Two fans blow air from the rear chamber of an RF generator's case into its electronics. They need a wall to stand on that also keeps the air from flowing back. Depths run rearwards from the wall's front face, heights from the case floor.

- Fans: 120 mm square, 38 mm deep, 0.3 kg each, bore 115.6 mm, four M4 screws on a 105 mm square. Their middles are 112 mm left and right of centre at height 76. They must unscrew from behind.
- Fan wires pass through the wall in a grommet for a 20 mm hole.
- Covers at heights 2 and 150 each bring five M4 screws, 77.5 mm apart, at depth 9.
- Side walls are 442 mm apart inside and have flanges along the covers that leave 413 mm between them. Three M3 screws a side arrive at depth 20, heights 16, 76 and 136.
- Yearly need: 400, with no dies.

The wall must hold two fans, stiffen both covers and be screwed in from outside, all from one piece. Punched and bent 5052 sheet of 1.5 mm does that without dies.

Two openings of 115.6 mm match the fans' bores, so no edge stands in the stream. Eight M4 clinch nuts sit on the front face. The long fan screws then go in from behind, and nobody has to hold a nut among the electronics.

The top and bottom flanges are 412 mm long, to pass between the walls' own flanges with 0.5 mm at each end. Between them the web widens to 442 mm and turns back into an ear at each side, 132 mm high. Flanges and ears all point rearwards and carry clinch nuts for the cover and wall screws. The wire hole lies between the fans, 24 mm clear of the nearer opening.

CAD program (OpenSCAD, mm):

```openscad
// Fan partition. y runs rearwards, with the wall's front face at y = 367, so a depth in the brief is y - 367.
// x runs from the case's middle, z up from its floor.

$fn = 96;
eps = 0.01;

CLINCH_3 = 4.2;  // shank holes of the clinch nuts
CLINCH_4 = 5.4;

WIDTH = 445;
HEIGHT = 152;
T = 1.5;
COVER_T = 2;
FLANGE = 16;
INNER = WIDTH / 2 - T;
RIM_Z = HEIGHT - COVER_T;
END_FLANGE = WIDTH - 2 * FLANGE - 1;  // length of the flanges between those of the walls
ROW_X = [for (k = [-2:2]) 77.5 * k];
PARTITION_Y = 367;
PARTITION_ROW = 376;
PARTITION_EAR = 387;
EAR_Z = [16, 76, 136];
EAR_H = 132;
VENT_X = 112;
FAN_BORE = 115.6;
FAN_HOLES = [for (x = [-52.5, 52.5], z = [-52.5, 52.5]) [x, 0, z]];
FANS = [for (x = [-VENT_X, VENT_X]) [x, PARTITION_Y, HEIGHT / 2]];
FAN_GROMMET = [-30, PARTITION_Y, 118];
GROMMET_D = 20;

// A U with its bottom corners rounded about the centres of the bends.
module bend_outline(width, reach, r) {
    x = width / 2 - 2 * T;
    hull() {
        for (s = [-1, 1])
            translate([s * x, 2 * T]) circle(r);
        translate([-x - r, reach - 1]) square([2 * (x + r), 1]);
    }
}

// A strip bent into a channel: web on y = 0, legs up to y = reach.
module folded(width, reach, length) {
    linear_extrude(length, center = true)
        difference() {
            bend_outline(width, reach, 2 * T);
            bend_outline(width, reach + 1, T);
        }
}

// A hole through one sheet, up from z = 0.
module hole(d) {
    translate([0, 0, -eps]) cylinder(d = d, h = T + 2 * eps);
}

module web_hole(point, d) {
    translate(point) rotate([-90, 0, 0]) hole(d);
}

module nut_holes() {
    // side ears
    for (s = [-1, 1], z = EAR_Z)
        translate([s * (INNER - T), PARTITION_EAR, z])
            rotate([0, s * 90, 0]) hole(CLINCH_3);

    // top and bottom flanges
    for (x = ROW_X, z = [RIM_Z - T, COVER_T])
        translate([x, PARTITION_ROW, z]) hole(CLINCH_4);

    // fan screws
    for (fan = FANS, p = FAN_HOLES)
        web_hole(fan + p, CLINCH_4);
}

lip = PARTITION_ROW + 8;

difference() {
    union() {
        // web with the top and bottom flanges
        translate([0, PARTITION_Y, HEIGHT / 2])
            rotate([0, 90, 0])
                folded(RIM_Z - COVER_T, lip - PARTITION_Y, END_FLANGE);
        // web with the side ears
        translate([0, PARTITION_Y, HEIGHT / 2])
            folded(2 * INNER, PARTITION_EAR + 7 - PARTITION_Y, EAR_H);
    }
    for (fan = FANS)
        web_hole(fan, FAN_BORE, $fn = 240);
    web_hole(FAN_GROMMET, GROMMET_D);
    nut_holes();
}
```
